Datum: the cage's axis, top face at z = 0, x right, y to the back.

- Structural floor of a clockwork birdcage. It joins the cage above to the movement below and carries two bird posts.
- Posts at (0, 0) and (23, −23). Each has a 5 mm hub that passes down through the floor, and two M2 screws 10 mm either side of its centre, on lines at 14° and −68°.
- Three pillars below, on a 56 mm radius at 55°, 180° and 305°, held by M2.5 screws from above.
- Four M2 cage screws on a 63.8 mm radius at −61°, 22°, 119° and 202°. They also clamp a shell whose opening has a radius of 66 mm.
- Room: 70 mm radius, and down to z = −5.5. A 3 mm air pipe between (−11, 39) and (−15, 63) rises to z = −2.
- Lifting load 50 N, from cage screws to pillars. 200 a year; the product should stay light.

A flat disc does this job, so it is laser-cut from 3 mm aluminium, then drilled and tapped. Its radius is 68 mm, which puts 2 mm of plate under the shell's edge.

Three millimetres gives the M2 screws at least six threads. Each cage screw carries 12.5 N. The one at 119° is the furthest from a pillar, 61 mm: even if all of its 765 N mm fell on the 17 mm of rim outside the nearest large hole, that would be 30 MPa.

The air pipe would foul the underside by 1 mm. Thinning the whole plate would cost thread, so I cut a slot 6 mm wide over the pipe. It stops 4 mm short of the rim, which stays a closed ring.

Four holes of 26 mm on a 38 mm radius take out weight where no screw needs metal. The post holes are 5.2 mm, loose on the hubs, so the screws can settle each post.

The model, in CadQuery:

```python
"""Floor plate. Here the underside is at z = 0 and the top face, the brief's z = 0, at z = 3."""

import math
import cadquery as cq


def polar(r, angle, about=(0, 0)):
    return about[0] + r * math.cos(math.radians(angle)), about[1] + r * math.sin(math.radians(angle))


def bearing(a, b):
    return math.degrees(math.atan2(b[1] - a[1], b[0] - a[0]))


def spot(place, x=0, y=0, z=0):
    return (place * cq.Location((x, y, z))).toTuple()[0]


SCREW_HOLE = 2.9
SMALL_SCREW = 2
BARS, BAR_CIRCLE_R, FIRST_BAR = 26, 64, -109.5
RING_SCREWS = [polar(BAR_CIRCLE_R - 0.2, FIRST_BAR + k * 360 / BARS) for k in (3.5, 9.5, 16.5, 22.5)]
FLOOR_R = 68
FLOOR_T = 3
FLOOR_PILLARS = [polar(56, angle) for angle in (55, 180, 305)]
POST_STEP = 23
POSTS = [(0, 0), (POST_STEP, -POST_STEP)]  # red bird, yellow bird
FLANGE_PITCH = 20
FLANGE_TURNS = (14, -68)
POST_END_D = 5
APEX, WEDGE = (-54, 39), 9
FIXED_T = 7
MOVING_T = 4
PIPE_AT = 43
PIPE_D = 3
MIDDLE_BOARD = cq.Location((*APEX, 0))
PUMP_BOARD = MIDDLE_BOARD * cq.Location((0, FIXED_T / 2, 0), (0, 0, 1), WEDGE)
OUTER_FACE = PUMP_BOARD * cq.Location((0, MOVING_T, 0), (0, 0, 1), WEDGE)
OUTER_BOARD = OUTER_FACE * cq.Location((0, FIXED_T / 2, 0))
PIPE_ENDS = [spot(board, PIPE_AT)[:2] for board in (MIDDLE_BOARD, OUTER_BOARD)]

FLANGE_SCREWS = [polar(FLANGE_PITCH / 2, turn + side, post) for post, turn in zip(POSTS, FLANGE_TURNS) for side in (0, 180)]

pipe_turn = bearing(*PIPE_ENDS)
slot_a, slot_b = [polar(side * 2.5, pipe_turn, end) for side, end in zip((1, -1.6), PIPE_ENDS)]
slot_middle = ((slot_a[0] + slot_b[0]) / 2, (slot_a[1] + slot_b[1]) / 2)

result = (
    cq.Workplane("XY")
    .circle(FLOOR_R)
    .extrude(FLOOR_T)
    .faces(">Z")
    .workplane(origin=(0, 0, 0))
    .pushPoints(POSTS)
    .hole(POST_END_D + 0.2)
    .pushPoints(FLOOR_PILLARS)
    .hole(SCREW_HOLE)
    .pushPoints(FLANGE_SCREWS + RING_SCREWS)
    .hole(SMALL_SCREW)
    .pushPoints([polar(38, angle) for angle in (15, 150, 210, 260)])
    .hole(26)  # lightening holes
    .pushPoints([slot_middle])
    .slot2D(math.dist(slot_a, slot_b) + 2 * PIPE_D, 2 * PIPE_D, pipe_turn)
    .cutThruAll()  # room for the transfer pipe
)
```
